The rotor of an energy meter needs its shaft, 2,000 a year. The rotor floats on magnets and turns at up to 33 rpm, so the shaft must not be magnetic, and the whole rotor should stay near 0.36 N.

Heights are from the disk's top face. The disk's hub has a 4.0 mm bore, pressed on; it reaches from 1.8 mm below to 6 mm above. A vane 0.5 mm thick with a 4.16 mm bore has its underside at 42 mm. A worm sits on the vane, 26 mm long with a 4.0 mm bore, also pressed on. A ring magnet with a 4.1 mm bore is glued on from 79.15 to 84.15 mm. Each end takes an acetal bushing with a 2.53 mm spigot, 3 mm long, and a 0.7 mm flange. The flanges' outer faces lie at -32.5 and +84.5 mm. A guide pin may pass up to 1 mm beyond a spigot.

Austenitic stainless steel, type 303, is practically non-magnetic and turns well. The flanges' positions give a length of 117 - 1.4 = 115.6 mm.

Hub and vane each need a square stop, so the middle 36 mm is 4.9 mm in diameter, with a shoulder at 6 mm for the hub and one at 42 mm for the vane and worm.

Pressing a 26 mm worm along its whole bore would risk bending so thin a shaft. Only 8 mm beside each shoulder is ground to 4.03 mm, a 0.03 mm press fit. A 1 mm taper leads down to 3.95 mm, and the pressed parts slide freely over the rest. The magnet fits over the same reduced end with room for glue.

Each end is bored 2.5 mm, so the bushing is a light press fit. The bore is 4.5 mm deep, 1.5 mm more than the spigot, which leaves room for the guide pin's tip.

CAD program (OpenSCAD, mm):

```openscad
/*
Shaft, upright. Its lower end is at z = 0, 31.8 below the disk's top face. DISK_Z (the disk's middle), SHAFT_Z and VANE_Z are heights in the meter.
*/

$fn = 96;

PRESS = 0.03;
DISK_Z = 100;
DISK_T = 1;
SHAFT_D = 4;
SHAFT_Z = 68.7;
SHAFT_L = 115.6;
HUB_L = 6;
BUSH_D = 2.5;
BUSH_L = 3;
SHAFT_BODY_D = 4.9;
SHAFT_END_D = 3.95;
SHAFT_SEAT = 8;
VANE_Z = 142.5;
CHAMFER = 0.3;
BORE_L = BUSH_L + 1.5;
eps = 0.01;

// Each end as [r, z], up to its shoulder: hub and worm slide over the end, and are pressed only on a short seat.
function shaft_flank(end, z, way) = [
    [SHAFT_END_D / 2 - CHAMFER, end],
    [SHAFT_END_D / 2, end - way * CHAMFER],
    [SHAFT_END_D / 2, z + way * (SHAFT_SEAT + 1)],
    [(SHAFT_D + PRESS) / 2, z + way * SHAFT_SEAT],
    [(SHAFT_D + PRESS) / 2, z],
    [SHAFT_BODY_D / 2, z]
];

function reversed(points) = [for (i = [len(points) - 1 : -1 : 0]) points[i]];

module shaft() {
    lower = shaft_flank(0, DISK_Z + DISK_T / 2 + HUB_L - SHAFT_Z, -1);
    upper = shaft_flank(SHAFT_L, VANE_Z - SHAFT_Z, 1);

    difference() {
        rotate_extrude()
            polygon(concat([[0, 0]], lower, reversed(upper), [[0, SHAFT_L]]));

        translate([0, 0, SHAFT_L - BORE_L])
            cylinder(d = BUSH_D, h = BORE_L + eps);
        translate([0, 0, -eps])
            cylinder(d = BUSH_D, h = BORE_L + eps);
    }
}

shaft();
```
